Two of these side plates form the frame of a demolition crusher. Origin midway between the jaw pivots, x toward the carrier, y across the opening.

Two 80 mm pins pass through at (0, ±85). A stalled cut pushes them apart with 550 kN each per side, shared with an 18.5 mm boss welded to the inner face. The rear end is welded to a flange at x = 568. An 8 mm steel strip is bent round the edge; its outside lies at y = ±102 from about x = 376 back, where cylinder ears stand on it, and it can't be rolled tighter than 76 mm outside.

A hose block, 101 mm high and 90 deep, must pass through sideways, centred near x = 477. A cover with four M14 screws at ±51 and ±62 from that centre closes the opening. Prying adds 40 kN at a tip 500 mm ahead of the pivots. 400 a year.

The pins decide the plate. By thickness, a 25 mm cheek takes about 320 kN of the 550. I let the nose run round each pin at a radius of 68 mm, which is the strip's tightest bend less its thickness. That leaves 28 mm of steel outside the bore, sheared at 320 000/(2 x 28 x 25), about 230 MPa. S355 would yield there, so the cheek is wear steel of 450 HB.

From the nose the edges taper at 10 degrees to a waist 188 mm wide, where the ears stand. The window is 104 mm square with corners of 14, enough for the hose block. At its rear edge, where two screw holes in each cheek cut the same section, prying bends the two cheeks to about 200 MPa, before the strips help.

The plate is laser-cut and rough-bored. The 80 mm bores are finished in line through both cheeks once the frame is welded, or the pins wouldn't pass.

The model, in build123d:

```python
"""Cheek."""

from math import acos, cos, radians, sin, tan
from build123d import *

WELD_GAP = 0.1  # plates meet with this gap; their weld beads are not drawn
LEAD_IN = 1
PIVOT_Z = 85
FLANGE_X = 568
CHEEK_T = 25
NOSE_R, TAPER, WAIST_Z, WAIST_R = 76, 10, 102, 400
RIM_T = 8  # the thickest strip that rolls to the nose's radius
INSPECTION_X = 477
INSPECTION_SCREW = 14
INSPECTION_HOLES = [(x, z) for x in (-51, 51) for z in (-62, 62)]
INSPECTION_WINDOW = (104, 104, 14)  # lets the hose block in
MAIN_PIN_D = 80


def path(corners, closed=True):
    """The lines and arcs through corners (x, y) or (x, y, radius)."""
    points, runs = [Vector(c[0], c[1]) for c in corners], []
    for k, (corner, p) in enumerate(zip(corners, points)):
        if len(corner) < 3:
            runs.append([p])
            continue
        back, ahead = (points[k - 1] - p).normalized(), (points[(k + 1) % len(points)] - p).normalized()
        half = acos(back.dot(ahead)) / 2
        reach = corner[2] / tan(half)
        runs.append([p + back * reach, p + (back + ahead).normalized() * corner[2] * (1 / sin(half) - 1), p + ahead * reach])
    edges = []
    for run, following in zip(runs, runs[1:] + [runs[0] if closed else None]):
        if len(run) == 3:
            edges.append(Edge.make_three_point_arc(*run))
        if following and (following[0] - run[-1]).length > 1e-6:
            edges.append(Edge.make_line(run[-1], following[0]))
    return edges


def outline(corners):
    """The face inside the corners, looking up."""
    face = Face(Wire(path(corners)))
    return face if face.normal_at().Z > 0 else -face


def inset(corners, by):
    """The corners of an open path, moved to its left."""
    points = [Vector(c[0], c[1]) for c in corners]
    lefts = [Vector(0, 0, 1).cross((b - a).normalized()) for a, b in zip(points, points[1:])]
    moved = []
    for corner, p, a, b in zip(corners, points, lefts[:1] + lefts, lefts + lefts[-1:]):
        q = p + (a + b) * by / (1 + a.dot(b))
        radius = corner[2] - by * (1 if a.cross(b).Z > 0 else -1) if len(corner) == 3 else 0
        moved.append((q.X, q.Y, radius) if radius > 0 else (q.X, q.Y))
    return moved


def turned(profile):
    """The half section of a turned piece, from its corners (diameter, z) or (diameter, z, radius)."""
    return Plane.XZ * outline([(d / 2, *rest) for d, *rest in profile])


def bored(d, depth):
    """The room of a bore with a lead-in, from z = 0 down."""
    return Solid.revolve(turned([(0, 0), (d + 2 * LEAD_IN, 0), (d, -LEAD_IN), (d, -depth), (0, -depth)]), 360, Axis.Z)


def frame_edge(x):
    """Half the frame's width over the rim, on its taper."""
    return PIVOT_Z + NOSE_R / cos(radians(TAPER)) - x * tan(radians(TAPER))


WAIST_X = (frame_edge(0) - WAIST_Z) / tan(radians(TAPER))
RIM_HALF = [(FLANGE_X, WAIST_Z), (WAIST_X, WAIST_Z, WAIST_R), (-NOSE_R, frame_edge(-NOSE_R), NOSE_R)]
RIM = RIM_HALF + [(x, -z, *r) for x, z, *r in RIM_HALF[::-1]]
PIVOTS = [(0, PIVOT_Z), (0, -PIVOT_Z)]
CHEEK_SCREWS = [(INSPECTION_X + x, z) for x, z in INSPECTION_HOLES]


def cheek_blank():
    with BuildSketch() as blank:
        add(outline(inset(RIM, RIM_T + WELD_GAP)))
        with Locations((INSPECTION_X, 0)):
            RectangleRounded(*INSPECTION_WINDOW, mode=Mode.SUBTRACT)
    return blank.sketch


with BuildPart() as cheek:
    extrude(cheek_blank(), amount=CHEEK_T)
    with Locations([(*pivot, CHEEK_T) for pivot in PIVOTS]):
        add(bored(MAIN_PIN_D, CHEEK_T), mode=Mode.SUBTRACT)
    with Locations(CHEEK_SCREWS):
        Hole(INSPECTION_SCREW / 2)

result = cheek.part
```
